Our bench microscope has its mains inlet, switch and power supply behind the column. We need a cover for this bay. In mm, x runs from the middle, y back from the optical axis, z up from the bench.

1. The frame's open back is 80 wide. Its rear edge passes y 122 at z 8, 131 at z 45, 137 at z 85 and 139.5 from z 130 to 170.
2. The mains panel leans 9 degrees forward from y 173.5 at z 7.6. It has M3 threads at x ±48, 12 up its slope, and x ±28, 82 up.
3. Inlet and switch stay accessible, within x ±32 and 8 to 38 up the slope.
4. Spills from above stay off the supply. The focus slide's back is at y 121, and its top end moves between z 149 and 175. Screw heads reach y 124 below z 143.
5. It must not feed a fire from a mains fault.
6. 2,000 a year.

The cover closes a live mains bay, so it is ABS V0, a grade that puts itself out. At 2,000 a year, one moulding gives sides, rear and roof without joints.

The rear lies on the panel at its 9 degrees and the sides draw in towards the top, so the mould's core comes out downwards. The rear and roof are 2.5 mm thick. The sides thin from about 2.5 mm at the foot to about 1.6 mm at the top of the wings, so the grade must be rated V0 at 1.5 mm. Up to the roof's height, the front edge follows the frame within about 0.5 mm.

The roof's top is at z 150. Its tongue is 79.4 mm wide, enters the frame's open back and ends 0.5 mm behind the focus slide. Its underside, at z 147.5, is below the slide's top end even at its lowest, z 149, so the slide always stands in front of it. The screw heads stay more than 4 mm below it. Two side wings continue to z 198.

Each wing has a 2.5 mm inner wall, from x 38 to 40.5 at the roof and up to the wing's top. Without it the wing would be open towards the middle and down into the bay, and a spill on the roof would run over its side edges at x ±38, through gaps up to about 15 mm wide, and in beside the supply. Both faces of the wall lean outwards by 1.5 mm over its 48 mm, which frees them from the mould. What still seeps in along the frame falls beyond x ±39.7, and what runs down the slide drips off the screw heads, no further back than y 124. The supply ends at x ±35 and begins at y 132, so it stays clear by 4.7 mm at the sides and about 8 mm in front, and need 4 is met.

A notch about 80 mm wide and up to z 48 leaves inlet and switch free. The four 3.4 mm screw holes lie across the mould's draw and are drilled afterwards.

The part in CadQuery (millimetres):

```python
"""Rear cover."""

from math import cos, radians, sin, tan
import cadquery as cq

FLOOR = 8
COVER_ROWS = [(FLOOR, 48, 120), (45, 47.5, 129), (85, 47, 135), (130, 46, 137.5), (170, 44.5, 138), (198, 43, 138)]  # z, then x and y of the front edge
COVER_REAR, COVER_LEAN, COVER_WIDE, COVER_WALL = 176, 9, (85, 51), 2.5
COVER_SHELF, COVER_TONGUE = 150, (-39.7, 39.7, 121.5, 144)  # it roofs the mains bay up to the focus slide
PANEL = cq.Plane(
    origin=(0, COVER_REAR, FLOOR),
    xDir=(-1, 0, 0),
    normal=(0, cos(radians(COVER_LEAN)), sin(radians(COVER_LEAN))),
)  # outer face of the cover's rear; the mains panel lies COVER_WALL inside it


def mirrored(points):
    """The whole outline from its right half."""
    return [*points, *[(-x, y) for x, y in points[::-1]]]


PANEL_SCREWS = mirrored([(48, 12), (28, 82)])
SCREW_CLEARANCE = 3 + 0.4


def cover_body(wall):
    """The rear cover as a solid, or with a wall the room in it."""
    low, high = COVER_ROWS[0][0], COVER_ROWS[-1][0]
    sections = []
    for z, x, y in COVER_ROWS:
        wide = COVER_WIDE[0] + (COVER_WIDE[1] - COVER_WIDE[0]) * (z - low) / (high - low)
        rear = COVER_REAR - (z - low) * tan(radians(COVER_LEAN)) - wall / cos(radians(COVER_LEAN))
        outline = mirrored([(x - 1.2 * wall, y - 8), (x - 1.2 * wall, y), (wide - 1.8 * wall, rear)])
        section = cq.Wire.makePolygon([cq.Vector(*p) for p in outline], close=True)
        rear_corners = [v for v in section.Vertices() if v.Center().y > y + 1]
        section = section.fillet2D(3 - 0.8 * wall, rear_corners)
        sections.append(section.moved(cq.Location(cq.Vector(0, 0, z))))
    slide = (
        cq.Workplane("XZ", origin=(0, 100, 0))
        .polyline(mirrored([(38 + wall, COVER_SHELF - wall), (39.5 + wall, high - wall), (70, high - wall), (70, 210)]))  # leaves each wing an inner wall, which keeps spills on the roof out of the bay
        .close()
        .extrude(-80)
    )
    return cq.Workplane(obj=cq.Solid.makeLoft(sections)).cut(slide)


COVER_FRONT = [(100, 0), (120.3, 0), (122.3, FLOOR), (131.5, 45), (137.5, 85), (140, 130), (141, 205), (100, 205)]
PANEL_NOTCH = mirrored([(40, 0), (39, 48)])


def cover_moulding():
    front = cq.Workplane("YZ").polyline(COVER_FRONT).close().extrude(90, both=True)
    notch = cq.Workplane("XZ", origin=(0, 150, 0)).polyline(PANEL_NOTCH).close().extrude(-30)
    x0, x1, y0, y1 = COVER_TONGUE
    tongue = (
        cq.Workplane("XY", origin=(x0, y0, COVER_SHELF - COVER_WALL))
        .box(x1 - x0, y1 - y0, COVER_WALL, centered=False)
    )
    return cover_body(0).cut(cover_body(COVER_WALL)).cut(front).cut(notch).union(tongue)


blank = cover_moulding()
holes = (
    cq.Workplane(PANEL)
    .pushPoints(PANEL_SCREWS)
    .circle(SCREW_CLEARANCE / 2)
    .extrude(COVER_WALL + 0.5, both=True)
)

result = blank.cut(holes)
```
